This is the lower of two body plates in a six-legged walking robot used indoors; 200 a year. Datum: body centre, x right, y forward.

- Six leg pivots at (±41, 75), (±63, 0) and (±36, -75) mm. Each is a flanged ball bearing, 8 mm outside diameter, dropped in from above and reaching 2.6 mm below the plate's upper face. Its outer ring must slide up and down without rattling.
- Each pivot pushes sideways with up to 20 N.
- Pillars to the upper plate take M3 screws at (±30, 46) and (±27, -30).
- A 34 x 75 mm battery lies lengthwise in the middle on a foam pad. A strap 20 mm wide and 1.5 mm thick passes round it and the plate at x = ±17.75.
- Two battery stops take M3 screws at (±9, ±49.5).
- Keep it light.

Everything here lies in one plane, so a flat 3 mm blank of 5052-H32 will do, laser-cut, tumbled and anodised.

The bearing seats decide the process. A sliding fit needs a truer bore than the laser leaves, so the seats are cut undersize, then drilled and reamed to 8.01 mm in a jig and masked during anodising. A 0.3 mm chamfer on top leads the bearing in and leaves 2.3 mm of bore in contact: 20 N / (8 x 2.3 mm) is about 1 MPa.

A round lobe of 12.5 mm radius leaves about 8.5 mm of metal round each seat. Hollow arcs join the lobes and remove plate that holds nothing. Two 46 x 14 mm slots in the flanks and three 22 mm square windows under the battery save more weight; the windows are narrower than the battery, so it still rests on solid edges. The strap passes through 21 x 3 mm slots.

The model, in FreeCAD:

```python
"""Bottom plate."""

import math
import FreeCAD as App
import Part
from FreeCAD import Vector

PLATE_T = 3
M3_HOLE = 3.4
CORNER_R = 2
MIDDLE_HIP, REAR_HIP = (63, 0), (36, -75)
FRONT_HIP = (41, 75)  # the front swing brackets face each other and sweep 40.2 mm, so they pass at any two angles
LOBE_R, TAIL_R, FLANK_R = 12.5, 33, 50  # plate outline: round each hip, the hollow between the rear hips, and the other hollows
BODY_PILLARS = [(side * x, y) for x, y in ((30, 46), (27, -30)) for side in (-1, 1)]
BEARING_SEAT, SEAT_CHAMFER = 8.01, 0.3  # H7: the servo sets the hip's height, so the outer ring slides in its seat
SIDE_WINDOW, SIDE_WINDOW_AT = (46, 14), (36, 7)  # a slot in each flank of both plates saves weight
FLOOR_WINDOW, FLOOR_WINDOW_Y = (22, 22), (-26, 0, 26)  # the same under the battery
CORNER_HEADING = 42
LEGS = {
    "left front": ((-FRONT_HIP[0], FRONT_HIP[1]), 1, 180 - CORNER_HEADING, 135, 9, 7),
    "left middle": ((-MIDDLE_HIP[0], 0), 1, 180, 183, 11, 0),
    "left rear": ((-REAR_HIP[0], REAR_HIP[1]), 1, 180 + CORNER_HEADING, 219, 5, 0),
    "right front": (FRONT_HIP, -1, CORNER_HEADING, 37, 6, 0),
    "right middle": (MIDDLE_HIP, -1, 0, -1, 13, 0),
    "right rear": (REAR_HIP, -1, -CORNER_HEADING, -54, 4, 0),
}
HIPS = [leg[0] for leg in LEGS.values()]
BATTERY = (34, 75, 26)
PAD_T = 2
STRAP_W, STRAP_T = 20, 1.5
STOP_BOLTS = [(-9, 10), (9, 10)]  # from the stop's face


def meet(a, ra, b, rb):
    """The point at ra from a and at rb from b that lies left of the line from a to b."""
    a, span = Vector(*a), Vector(*b) - Vector(*a)
    along = (ra**2 - rb**2 + span.Length**2) / (2 * span.Length)
    way = span.normalize()
    return a + way * along + Vector(-way.y, way.x, 0) * math.sqrt(ra**2 - along**2)


def toward(a, b, distance):
    return Vector(*a) + (Vector(*b) - Vector(*a)).normalize() * distance


STRAP_X = (BATTERY[0] + STRAP_T) / 2
STOP_SCREWS = [(end * x, end * (BATTERY[1] / 2 + PAD_T + y)) for end in (1, -1) for x, y in STOP_BOLTS]  # front, rear


def circle(radius, x, y):
    return Part.Wire([Part.makeCircle(radius, Vector(x, y, 0))])


def slot(length, width, x, y):
    """A slot along y, centred on x, y."""
    r = width / 2
    h = length / 2 - r
    a, b = Vector(x + r, y + h, 0), Vector(x - r, y + h, 0)
    c, d = Vector(x - r, y - h, 0), Vector(x + r, y - h, 0)
    return Part.Wire([
        Part.Arc(a, Vector(x, y + h + r, 0), b).toShape(),
        Part.LineSegment(b, c).toShape(),
        Part.Arc(c, Vector(x, y - h - r, 0), d).toShape(),
        Part.LineSegment(d, a).toShape(),
    ])


def rounded_rectangle(length, width, r, x, y):
    """A rectangle with round corners, centred on x, y."""
    h, v = length / 2, width / 2
    k = r * (1 - math.sqrt(0.5))
    corners = [
        ((h, v - r), (h - k, v - k), (h - r, v)),
        ((r - h, v), (k - h, v - k), (-h, v - r)),
        ((-h, r - v), (k - h, k - v), (r - h, -v)),
        ((h - r, -v), (h - k, k - v), (h, r - v)),
    ]
    corners = [[Vector(x + px, y + py, 0) for px, py in corner] for corner in corners]
    edges = []
    for corner, following in zip(corners, corners[1:] + corners[:1]):
        edges.append(Part.Arc(*corner).toShape())
        edges.append(Part.LineSegment(corner[2], following[0]).toShape())
    return Part.Wire(edges)


def body_outline():
    """A round lobe at each hip, and a hollow arc from each lobe to the next."""
    ring = sorted(HIPS, key=lambda hip: -math.atan2(hip[1], hip[0]))
    gaps = [(a, b, TAIL_R if a[1] == b[1] == REAR_HIP[1] else FLANK_R) for a, b in zip(ring, ring[1:] + ring[:1])]
    hollows = [meet(a, LOBE_R + r, b, LOBE_R + r) for a, b, r in gaps]
    edges = []
    for k, (a, b, r) in enumerate(gaps):
        start, end = toward(a, hollows[k], LOBE_R), toward(b, hollows[k], LOBE_R)
        edges.append(Part.Arc(toward(a, hollows[k - 1], LOBE_R), toward(a, (0, 0), -LOBE_R), start).toShape())
        edges.append(Part.Arc(start, toward(hollows[k], (start + end) * 0.5, r), end).toShape())
    return Part.Wire(edges)


seat = BEARING_SEAT
lead_in = SEAT_CHAMFER

wires = [body_outline()]
wires += [slot(*SIDE_WINDOW, side * SIDE_WINDOW_AT[0], SIDE_WINDOW_AT[1]) for side in (-1, 1)]
wires += [circle(seat / 2, x, y) for x, y in HIPS]  # seats for the F693ZZ bearings
wires += [circle(M3_HOLE / 2, x, y) for x, y in BODY_PILLARS + STOP_SCREWS]
wires += [slot(STRAP_W + 1, PLATE_T, x, 0) for x in (-STRAP_X, STRAP_X)]  # slots for the battery strap
wires += [rounded_rectangle(*FLOOR_WINDOW, 2 * CORNER_R, 0, y) for y in FLOOR_WINDOW_Y]
plate = Part.makeFace(wires, "Part::FaceMakerBullseye").extrude(Vector(0, 0, PLATE_T))

seat_rims = [
    e for e in plate.Edges
    if isinstance(e.Curve, Part.Circle)
    and abs(e.Curve.Radius - seat / 2) < 1e-5
    and abs(e.CenterOfMass.z - PLATE_T) < 1e-5
]
plate = plate.makeChamfer(lead_in, seat_rims)

result = plate
Part.show(result)
```
